- Upper link of a scissor jack that lifts a seat. From the head pivot it slopes down to the knee, at 6 to 81 degrees below level.
- Datum: the head pivot's axis.
- Head pivot: 10 mm pin in flanged bushes, 12 mm outside, flanges 1 mm thick, between cheeks 42.8 mm apart.
- Knee, 232 mm away: bronze bushes, 28 mm outside, beside a cross-piece 26 mm wide.
- Folded, the arm lies inside the lower arm, 41 mm wide inside. A 28 mm nut with screw heads above and below, out to 17.3 mm radius, on an axis through the knee, then lies along this arm.
- Raised, a drive flange of 46 mm diameter stands 22 mm outside the knee, square to the screw.
- Toothed plate: held by 5 mm rivets at 28 and 43 mm.
- Limit striker: M4 screw at 56 mm, adjustable 1.25 mm each way.
- Load: 3.6 kN of compression.
- Need: 80 a year.

A folded channel gives two bearing walls and a stiff back from one laser-cut blank of 3.42 mm S355. At 40 mm outside, it has 0.5 mm a side in the lower arm. With its bush flanges it has 0.4 mm a side in the head. Inside it is 33.2 mm wide, so the nut clears by 2.6 mm a side.

The web's inner face lies 15 mm from the pivot's axis but 24 mm from the knee's, which leaves room for the nut's screw heads. The web stops 22 mm short of the knee. Raised, its end then clears the drive flange by over 3 mm.

The walls are rounded at 19 mm radius about the knee, leaving 5 mm round the 28 mm bore. Pivot and knee are bored after folding, so that both walls line up, and their mouths are chamfered for the bushes. The striker's hole is 6.5 mm, which gives an M4 screw its adjustment. Six 14 mm holes lighten the web.

CAD program (FreeCAD, mm):

```python
"""Upper arm, drawn upside down: in the jack its web lies on top. The head pivot is at the origin, and x runs toward the knee."""

import math
import FreeCAD as App
import Part
from FreeCAD import Vector

SIDES = (1, -1)
ARM_L = 232  # pivot to knee; the arms still slope 7 degrees where the lower switches stop them
ARM_T, ARM_BEND = 3.42, 4.5
UPPER_W = 40
UPPER_IN = UPPER_W - 2 * ARM_T
WEB_DROP = 15  # pivot to the web's inner face
WEB_L = ARM_L - 22
KNEE_RISE = 9  # the channel deepens toward the knee
KNEE_X = math.sqrt(ARM_L**2 - KNEE_RISE**2)
ARM_TILT = math.asin(KNEE_RISE / ARM_L)
KNEE_R, NOSE_R = 19, 16
FLANGE_TOP = 12  # above the line from pivot to knee
LIGHT_D, LIGHT_PITCH, LIGHT_N = 14, 31, 6  # lightening holes in the web
PIN_BUSH_D = 12
PIN_BUSH_WALL = 1
LEAD_IN = 0.5  # chamfer at the mouth of a seat
STRIKER_AT = 56
STRIKER_HOLE = 6.5
RIVET_HOLE = 5.1
RIVET_AT = (28, 43)
KNEE_LINER_D = 28


def polar(r, angle):
    return (r * math.cos(angle), r * math.sin(angle))


def lead_in(point, diameter, side, size=LEAD_IN):
    """Cutter that chamfers the mouth of a bore at (x, z) in the outer face of the flange on that side."""
    x, z = point
    return Part.makeCone(diameter / 2 + size, diameter / 2 - size, 2 * size,
                         Vector(x, side * UPPER_W / 2, z), Vector(0, -side, 0))


def channel(inside, thickness, bend, floor, length):
    """The web and its two bends, along x: the web's inner face at z = floor."""
    y = inside / 2 - bend  # centre of the bend
    z = floor + bend
    outer, inner = bend + thickness, bend

    def on_bend(side, r, degrees):
        dy, dz = polar(r, math.radians(degrees))
        return Vector(0, side * (y + dy), z + dz)

    def arc(side, r):
        return Part.Arc(on_bend(side, r, 0), on_bend(side, r, -45), on_bend(side, r, -90)).toShape()

    def line(start, end):
        return Part.LineSegment(start, end).toShape()

    profile = Part.Wire([
        arc(1, outer),
        line(on_bend(1, outer, -90), on_bend(-1, outer, -90)),
        arc(-1, outer),
        line(on_bend(-1, outer, 0), on_bend(-1, inner, 0)),
        arc(-1, inner),
        line(on_bend(-1, inner, -90), on_bend(1, inner, -90)),
        arc(1, inner),
        line(on_bend(1, inner, 0), on_bend(1, outer, 0)),
    ])
    return Part.Face(profile).extrude(Vector(length, 0, 0))


def cross_hole(point, diameter, length=100):
    """Cutter along y through (x, z)."""
    x, z = point
    return Part.makeCylinder(diameter / 2, length, Vector(x, -length / 2, z), Vector(0, 1, 0))


def on_arm(distance, above=0):
    """A point along the line from pivot to knee."""
    x, z = polar(distance, ARM_TILT)
    return (x, z + above)


def arm_flange(side):
    y = side * UPPER_IN / 2
    fold = ARM_BEND - WEB_DROP
    heel = polar(NOSE_R, math.radians(216))
    nose_top = polar(NOSE_R, ARM_TILT + math.asin(FLANGE_TOP * math.cos(ARM_TILT) / NOSE_R))
    shoulder = on_arm(ARM_L - 55, FLANGE_TOP)
    # the edge from the shoulder aims at the top of the knee's circle and meets the circle before it
    slope = math.atan2(KNEE_RISE + KNEE_R - shoulder[1], KNEE_X - shoulder[0])
    dx, dz = polar(KNEE_R, math.pi / 2 + 2 * slope)
    knee_top = (KNEE_X + dx, KNEE_RISE + dz)
    knee_bottom = (KNEE_X, KNEE_RISE - KNEE_R)

    def point(p):
        return Vector(p[0], y, p[1])

    outline = Part.Wire([
        Part.makePolygon([point(p) for p in (heel, (0, fold), (WEB_L, fold), knee_bottom)]),
        Part.Wire(Part.Arc(point(knee_bottom), point((KNEE_X + KNEE_R, KNEE_RISE)), point(knee_top)).toShape()),
        Part.makePolygon([point(p) for p in (knee_top, shoulder, nose_top)]),
        Part.Wire(Part.Arc(point(nose_top), point((-NOSE_R, 0)), point(heel)).toShape()),
    ])
    return Part.Face(outline).extrude(Vector(0, side * ARM_T, 0))


LIGHT_HOLES = [(WEB_L / 2 + (i - (LIGHT_N - 1) / 2) * LIGHT_PITCH, 0) for i in range(LIGHT_N)]
RIVETS = [on_arm(distance) for distance in RIVET_AT]

part = channel(UPPER_IN, ARM_T, ARM_BEND, -WEB_DROP, WEB_L)
part = part.multiFuse([arm_flange(side) for side in SIDES]).removeSplitter()

cutters = [Part.makeCylinder(LIGHT_D / 2, 20, Vector(x, y, -WEB_DROP - 10)) for x, y in LIGHT_HOLES]
cutters += [cross_hole(at, RIVET_HOLE) for at in RIVETS]  # the sector goes on either flange
cutters.append(cross_hole(on_arm(STRIKER_AT), STRIKER_HOLE))  # the striker's screw in one flange, its key through the other
for at, diameter, size in (((0, 0), PIN_BUSH_D, PIN_BUSH_WALL), ((KNEE_X, KNEE_RISE), KNEE_LINER_D, LEAD_IN)):
    cutters.append(cross_hole(at, diameter))
    for side in SIDES:
        cutters.append(lead_in(at, diameter, side, size))
for cutter in cutters:
    part = part.cut(cutter)

result = part.removeSplitter()
Part.show(result)
```
